The upper end of a lift cylinder needs a removable head that guides the rod, keeps dirt out and ends the stroke. 40 a year.

Datum: the barrel's top edge.
- Barrel: 50 mm outside, with an M45 × 1.5 thread 19 mm deep. From 26 mm down the bore is a plain 40 mm.
- Rod: 28 mm. Bought guide bush 28 × 32 × 30 and press-in wiper 28 × 36 × 6.
- At full stroke the piston's 35 mm shoulder must stop 38 mm below the edge. It arrives with up to 25.1 kN.
- The space round the rod drains to the tank, so it holds leak oil without pressure. None may escape past the thread.
- A crosshead comes down to 59 mm above the edge.
- It must come out for new seals, with ordinary hand tools.

The stop load sizes this part. The piston's shoulder meets the steel between the 32 mm bush seat and its own 35 mm edge: 158 mm², so 159 MPa. C45 takes that. The thread has 14 mm of full engagement; with half of it counted as metal, it shears at about 26 MPa.

The gland is turned, since seat, thread and pilot must share one axis. Its body reaches 38 mm down and ends in a 39.9 mm pilot in the plain bore, so the bore centres the rod and the thread only holds.

An O-ring sits in the pilot, 31 mm down, below the thread. Its 36.8 mm groove squeezes a 2 mm ring by 0.4. The bush fills the lowest 30 mm and the wiper the top 6.

The 50 mm head stands 15 mm high and has two 4 mm holes for a hook spanner.

The model, in CadQuery:

```python
"""Cylinder gland."""

import cadquery as cq

SIDES = (-1, 1)
BARREL_D = 50
BORE = 40
GLAND_THREAD = 45
GLAND_THREAD_L = 18
GLAND_HEAD = 15
GLAND_L = 38
SPANNER_HOLE, GLAND_SPANNER_Z = 4, 5
GUIDE_BUSH, WIPER = (32, 30), (36, 6)  # outside, length
O_RING_GROOVE = (36.8, 2.8)
O_RING_Z = -31
ROD_D = 28


def drill(body, d, start, way, depth):
    hole = cq.Workplane(cq.Plane(origin=start, xDir=(1, 0, 0), normal=way)).circle(d / 2).extrude(depth)
    return body.cut(hole)


def half_section(*corners):
    """The half section (radius, z) of a round piece."""
    return cq.Workplane("XZ").polyline(corners).close()


pilot, (groove, slot) = (BORE - 0.1) / 2, O_RING_GROOVE
gland = half_section(
    (GUIDE_BUSH[0] / 2, -GLAND_L),
    (pilot - 1, -GLAND_L),
    (pilot, 1 - GLAND_L),
    (pilot, O_RING_Z - slot / 2),
    (groove / 2, O_RING_Z - slot / 2),
    (groove / 2, O_RING_Z + slot / 2),
    (pilot, O_RING_Z + slot / 2),
    (pilot, -GLAND_THREAD_L),
    (GLAND_THREAD / 2, 1 - GLAND_THREAD_L),
    (GLAND_THREAD / 2, -3),
    (pilot - 0.25, -3),
    (pilot - 0.25, 0),
    (BARREL_D / 2, 0),
    (BARREL_D / 2, GLAND_HEAD - 1),
    (BARREL_D / 2 - 1, GLAND_HEAD),
    (WIPER[0] / 2, GLAND_HEAD),
    (WIPER[0] / 2, GLAND_HEAD - WIPER[1]),
    (ROD_D / 2 + 0.5, GLAND_HEAD - WIPER[1]),
    (ROD_D / 2 + 0.5, GUIDE_BUSH[1] - GLAND_L),
    (GUIDE_BUSH[0] / 2, GUIDE_BUSH[1] - GLAND_L),
).revolve(360, (0, 0, 0), (0, 1, 0))
for s in SIDES:  # for a hook spanner
    gland = drill(gland, SPANNER_HOLE, (0, s * BARREL_D / 2, GLAND_SPANNER_Z), (0, -s, 0), SPANNER_HOLE)

result = gland
```
